The front of this toy rover is closed by a panel that also carries a spinning toy drill. Take the housing's front face as datum, with heights from the floor. The face runs from 25 to 58 mm high, and the side skins reach 28.3 mm either side of the middle. Four pegs for 3 mm holes stand 22 mm either side: the lower pair at height 28.5, 1.8 long, and the upper at 54.75, 3.2 long.

On the middle line, at height 41.25, the housing has a 13 mm opening. The drill's shaft runs through it: 5.5 mm thick at its rear end, widening forward by 0.2 mm, with an 11 mm flange from 7.75 mm ahead of the face and a gear from 2.4 mm behind it. It turns at 133 rpm on very little power, and its tip is 75 mm ahead, where it gets knocked; reckon in newtons sideways. It should look like machinery. Yearly need: 100,000.

The drill hangs far out in front, so the bearing decides this part. One newton across the tip is about 72 N mm at the middle of the bearing. I make the bearing 9.8 mm long, from 7.6 ahead of the face to 2.2 behind it, so its ends see 7 to 8 N; half the length would double that and the friction with it. The bore is 5.7 mm at the back and opens forward with the draft, as the shaft does.

The panel is an ABS injection moulding with a 0.95 mm skin, which would flex under that moment. Six ribs, 1 mm thick, run from the bearing to the four pegs and to the upper and lower rim. They continue 1.1 mm into the housing's opening as a 12.8 mm spigot. The upper peg holes are 3.4 mm deep, to use the whole of the longer pegs.

Vents, studs and a small ram make up the machinery. All of it draws straight forward, with the parting at the panel's back.

The part in build123d (millimetres):

```python
"""Nose panel."""

import math
from build123d import *

WALL = 1.0  # thin, as a solar drive has little to spare
THIN = 0.95
FIRM = 1.1
DRAFT = 0.6
SHOULDER_DRAFT = 3  # on the collars of rods that are moulded lying down
BLEND = 0.6  # on the outer edges
PLAY = 0.2  # a running fit in mouldings
LEAD_IN = 0.3
PEG = 3.0
RIVET = 1.6
WHEEL_D = 33.5
AXLE_Z = WHEEL_D / 2
HALF = 25.5
FLOOR_Z = 25
FRONT_DECK = 58
DRILL_Z = AXLE_Z + 24.5
NOSE_OPENING = 13
LOW_PEG_Z, HIGH_PEG_Z = 28.5, 54.75
NOSE_PEG_Y, SIDE_PEG_L, NOSE_PEG_L = 22, 1.8, 3.2  # the nose panel's upper pegs are long, as the drill pulls on them
CLAD_Y = 28.3
BOLT_D = 5
NOSE_SIDE = [(0, FLOOR_Z), (2, FLOOR_Z), (3, 27.3), (3, 41.7), (5, 43.7), (5, FRONT_DECK - 0.2), (0, FRONT_DECK)]  # s, z
NOSE_PLAN = [(0, CLAD_Y), (1.2, CLAD_Y - 0.05), (5.5, 26.3)]  # s, u
NOSE_LOW, NOSE_BOSS_D, JOURNAL_D = 3, 8.2, 5.5
NOSE_BOSS_L, NOSE_BOSS_BACK = 7.6, 2.2  # the drill's bearing, ahead of the housing and in it: long, so that the overhang costs little friction
NOSE_RIBS, NOSE_SPIGOT_L = 6, 1.1  # ribs carry the bearing to the four pegs and the rim, and run on into the housing's opening as a spigot
NOSE_RAM_U, NOSE_RAM = 23, [(3.4, 30), (4.4, 31.5), (3.4, 38.5), (4.4, 40), (3.4, 42.5)]  # diameter, and the height it reaches
NOSE_PLATE = [(6.5, 27.3), (19.5, 27.3), (19.5, 29.5), (15.5, 33.5), (10.5, 33.5), (6.5, 29.5)]
NOSE_STUDS = [(9.5, 29), (13, 29), (16.5, 29), (11.3, 31.7), (14.7, 31.7)]
NOSE_COMB_U, NOSE_COMB_Z, NOSE_COMB_PITCH = 14, 37, 3.6
NOSE_VENT, NOSE_VENT_AT, NOSE_SLOT, NOSE_SLOT_PITCH, NOSE_KNOB = (19, 13.5), (-14.2, 35.5), (14.5, 3.2), 6, (-22, 29.8)
ADD, CUT, KEEP = Mode.ADD, Mode.SUBTRACT, Mode.INTERSECT
ORIGIN = [(0, 0)]


def level(z):
    return Plane.XY.offset(z)


def front(s):
    """The plane so far ahead of the housing, facing forward; its coordinates are -y and z."""
    return Plane((-s, 0, 0), x_dir=(0, -1, 0), z_dir=(-1, 0, 0))


def outline(points, radius=0, inset=0):
    with BuildSketch() as sketch:
        Polygon(*points, align=None)
        if inset:
            offset(amount=-inset, kind=Kind.INTERSECTION)
        if radius:
            fillet(sketch.vertices(), radius)
    return sketch.sketch


def mirrored(half):
    """An outline from its half on the +y side."""
    return [*half, *((x, -y) for x, y in reversed(half) if y)]


def discs(d, at=ORIGIN):
    with BuildSketch() as sketch:
        with Locations(*at):
            Circle(d / 2)
    return sketch.sketch


def slabs(length, width, at=ORIGIN, radius=0):
    with BuildSketch() as sketch:
        with Locations(*at):
            if radius:
                RectangleRounded(length, width, radius)
            else:
                Rectangle(length, width)
    return sketch.sketch


def pad(plane, sketch, height, draft=0, mode=ADD, blend=0):
    """Extrudes from the plane, backward if the height is negative, narrows by the draft, and rounds the far edge."""
    solid = extrude(sketch, amount=abs(height), taper=draft, mode=Mode.PRIVATE)
    if blend:
        solid = solid.fillet(blend, solid.edges().group_by(Axis.Z)[-1])
    add(plane * (solid if height > 0 else solid.mirror(Plane.XY)), mode=mode)


def across(sketch, half, mode=ADD):
    """Extrudes a side view to both sides."""
    extrude(Plane.XZ * sketch, amount=half, both=True, mode=mode)


def turned(plane, profile, at=ORIGIN, mode=ADD):
    """Revolves a profile of (radius, height) about the plane's normal at each place."""
    solid = revolve(Plane.XZ * (outline(profile) if isinstance(profile, list) else profile), Axis.Z, mode=Mode.PRIVATE)
    add([plane * Pos(*place) * solid for place in at], mode=mode)


def bores(plane, d, depth, at=ORIGIN, draft=0, lead=LEAD_IN):
    """Holes with a lead-in; d is the size at the bottom."""
    way, mouth = math.copysign(1, depth), d / 2 + abs(depth) * math.tan(math.radians(draft))
    turned(plane, [(0, 0), (mouth + lead, 0), (mouth, way * lead), (d / 2, depth), (0, depth)], at, CUT)


def rivets(plane, at, d=RIVET, root=0.3):
    turned(plane, [(0, -root), (d / 2, -root), (d / 2, 0.15 * d), (0.3 * d, 0.35 * d), (0, 0.4 * d)], at)


def spindle(steps, start=0):
    """The profile of a rod with collars, from (diameter, height reached); each collar thins toward its rim."""
    lean, points = math.tan(math.radians(SHOULDER_DRAFT)), [(0, start), (steps[0][0] / 2, start + steps[0][0] / 2 * math.tan(math.radians(SHOULDER_DRAFT)))]
    for (d, top), (next_d, _) in zip(steps, [*steps[1:], (0, 0)]):
        drop, edge = (d - next_d) / 2 * lean, min(abs(d - next_d) / 6, LEAD_IN)
        points += [(d / 2, top - drop - edge), (d / 2 - edge, top - drop), (next_d / 2, top)] if d > next_d else [(d / 2, top), (next_d / 2 - edge, top - drop), (next_d / 2, top - drop + edge)]
    return points


def nose_hull(inset):
    with BuildPart() as hull:
        across(outline([(3, FLOOR_Z), *((-s, z) for s, z in NOSE_SIDE[1:-1]), (3, FRONT_DECK + 0.12)], inset=inset), CLAD_Y + 1)
        pad(level(FLOOR_Z), outline(mirrored([(3, CLAD_Y), *((-s, u) for s, u in NOSE_PLAN)]), inset=inset), FRONT_DECK, mode=KEEP)
        pad(front(0), slabs(3 * CLAD_Y, 3 * FRONT_DECK), 10, mode=KEEP)
        if not inset:
            fillet([edge for edge in hull.edges() if edge.center().X < -NOSE_PLAN[1][0] - 1 and edge.center().Z > FRONT_DECK - 1], 1.5 * BLEND)
    return hull.part


def nose_ribs(height, draft=0, mode=ADD):
    """They run from the drill's bearing to the pegs, and up and down to the rim."""
    for k in range(NOSE_RIBS // 2):
        pad(front(0) * Location((0, DRILL_Z, 0), (0, 0, 90 + 360 * k / NOSE_RIBS)), slabs(2 * HALF, WALL), height, draft, mode)


peg_holes = [(u, z) for u in (-NOSE_PEG_Y, NOSE_PEG_Y) for z in (LOW_PEG_Z, HIGH_PEG_Z)]
with BuildPart() as room:
    add(nose_hull(THIN))
    pad(front(NOSE_LOW - THIN), outline(NOSE_PLATE, inset=FIRM), 0.8)
    pad(front(0), discs(PEG + 2 * FIRM, peg_holes), 5, -1, CUT)
    nose_ribs(5, -DRAFT, CUT)
with BuildPart() as ram:
    turned(level(0), spindle(NOSE_RAM, NOSE_RAM[0][1] - 1.5), [(-NOSE_LOW + 0.1, -NOSE_RAM_U)])
    pad(front(NOSE_LOW - 0.5), slabs(3 * CLAD_Y, 3 * FRONT_DECK), 5, mode=KEEP)
with BuildPart() as spigot:
    nose_ribs(-NOSE_SPIGOT_L)
    r = (NOSE_OPENING - PLAY) / 2
    turned(front(0), [(0, 0), (r, 0), (r, LEAD_IN - NOSE_SPIGOT_L), (r - LEAD_IN, -NOSE_SPIGOT_L), (0, -NOSE_SPIGOT_L)], [(0, DRILL_Z)], KEEP)
with BuildPart() as panel:
    add(nose_hull(0))
    add(ram.part)
    add(room.part, mode=CUT)
    bores(front(0), PEG, SIDE_PEG_L + 0.2, peg_holes[::2])
    bores(front(0), PEG, NOSE_PEG_L + 0.2, peg_holes[1::2])
    face = front(NOSE_LOW)
    pad(face, outline(NOSE_PLATE), 0.9)
    rivets(front(NOSE_LOW + 0.9), NOSE_STUDS)
    pad(face, slabs(2 * NOSE_COMB_PITCH + 2.2, 2.2, [(NOSE_COMB_U, NOSE_COMB_Z)]), 1.6)
    pad(face, slabs(1.8, 6, [(NOSE_COMB_U + k * NOSE_COMB_PITCH, NOSE_COMB_Z + 3) for k in (-1, 0, 1)]), 1.1)
    pad(face, slabs(1.8, 4, [(NOSE_COMB_U + NOSE_COMB_PITCH / 2, NOSE_COMB_Z - 2.5)]), 0.6)
    pad(face, slabs(*NOSE_VENT, [NOSE_VENT_AT]), 0.9)
    slots = [(NOSE_VENT_AT[0], NOSE_VENT_AT[1] + k * NOSE_SLOT_PITCH / 2) for k in (-1, 1)]
    pad(front(NOSE_LOW + 0.9), slabs(*NOSE_SLOT, slots, 1.5), -0.8, mode=CUT)
    pad(face, discs(BOLT_D, [NOSE_KNOB]), 1.6)
    # the drill's bearing
    add(spigot.part)
    pad(front(NOSE_LOW), discs(NOSE_BOSS_D, [(0, DRILL_Z)]), -NOSE_LOW - NOSE_BOSS_BACK, 1)
    pad(front(NOSE_LOW), discs(NOSE_BOSS_D, [(0, DRILL_Z)]), NOSE_BOSS_L - NOSE_LOW, 1)
    bores(front(NOSE_BOSS_L), JOURNAL_D + PLAY, -NOSE_BOSS_L - NOSE_BOSS_BACK, [(0, DRILL_Z)], DRAFT)

result = panel.part
```
